This cap closes the exhaust silencer of an air-driven acid pump, and also shuts the front of the air valve behind it, keeps the valve's sleeve in and stops its spool. Measured back from the front face of the polypropylene head, there is an exhaust chamber 33 mm wide and 11 mm deep, then an M32 x 1.5 thread to 20.5 mm, the sleeve's front end at 23 mm with a 22 mm bore, and the spool's stop at 28 mm; ahead of the face stand a porous tube, 37.8 x 33 mm and 11 mm long, and a polypropylene cage, 43 x 38 mm and 12 mm high, which seats on the face and has to turn with the cap. Air at 4.1 bar fills the sleeve's bore, sealed by a 19 x 1.5 mm O-ring, the spool strikes the cap up to 306 times a minute, acid fumes surround it, and we build 500 pumps a year.

One turned piece does all four jobs, so a single thread holds silencer and valve together. It is polypropylene, which stands the fumes and can be welded to the cage of the same plastic; the cage then serves as the grip for screwing it in.

A 21.9 mm spigot enters the sleeve by 5 mm, and its end face is the spool's stop. Its groove, 19.5 mm at the root, squeezes the 1.5 mm O-ring to 1.25 mm. Air pushes on the spigot with 0.41 x π/4 x 22² = 156 N. Over about 7 mm of M32 thread that is 156 / (π x 30.5 x 7) = 0.2 MPa of shear, little enough for a plastic that creeps.

The shoulder stops 0.3 mm short of the sleeve, so the cage's foot seats on the head first. Ahead of the thread the cap narrows to a 16 mm stem, which leaves exhaust air an 8.5 mm gap all round inside the porous tube. The 43 mm lid covers tube and cage, and a 1 mm step under it centres the cage.

The part in CadQuery (millimetres):

```python
"""Muffler cap. Screwed home by the ribs of its cage; its stem closes and retains the sleeve, and stops the spool."""

import cadquery as cq

DEPTH = 180
BACK = DEPTH / 2
M32 = (32, 1.5)
RUN = 0.1
SPOOL_Y = -14
SPOOL_D = 16
SLEEVE_FRONT = -53
PISTON_D = 22
RING_GROOVE = 2
RING_DEPTH = 1.25
SPIGOT_L = 5
EXHAUST_L = 11
CAP_NOSE = 4
SLEEVE_IN = BACK + SPOOL_Y + SLEEVE_FRONT
MUFFLER_D = 43
MUFFLER_H = 12
MUFFLER_BORE = 38
MUFFLER_LID = 4

d, tip, shoulder, top = PISTON_D - RUN, -SLEEVE_IN - SPIGOT_L, 0.3 - SLEEVE_IN, MUFFLER_H + MUFFLER_LID
thread_d, pitch = M32
root, start = thread_d - 1.4 * pitch, shoulder + CAP_NOSE
groove_d, middle = PISTON_D - 2 * RING_DEPTH, tip + SPIGOT_L / 2

# Corners (diameter, z) of the half section
corners = [
    (0, tip),
    (d, tip),
    (d, middle - RING_GROOVE / 2),
    (groove_d, middle - RING_GROOVE / 2),
    (groove_d, middle + RING_GROOVE / 2),
    (d, middle + RING_GROOVE / 2),
    (d, shoulder),
    (root, shoulder),
    (root, start),
    (thread_d, start + 0.4 * pitch),
    (thread_d, -EXHAUST_L),
    (SPOOL_D, -EXHAUST_L),
    (SPOOL_D, MUFFLER_H - 1),
    (MUFFLER_BORE - 0.2, MUFFLER_H - 1),
    (MUFFLER_BORE - 0.2, MUFFLER_H),
    (MUFFLER_D, MUFFLER_H),
    (MUFFLER_D, top),
    (0, top),
]

result = (
    cq.Workplane("XZ")
    .polyline([(diameter / 2, z) for diameter, z in corners])
    .close()
    .revolve(360, (0, 0), (0, 1))
    .faces(">Z")
    .edges()
    .fillet(1.5)
)
```
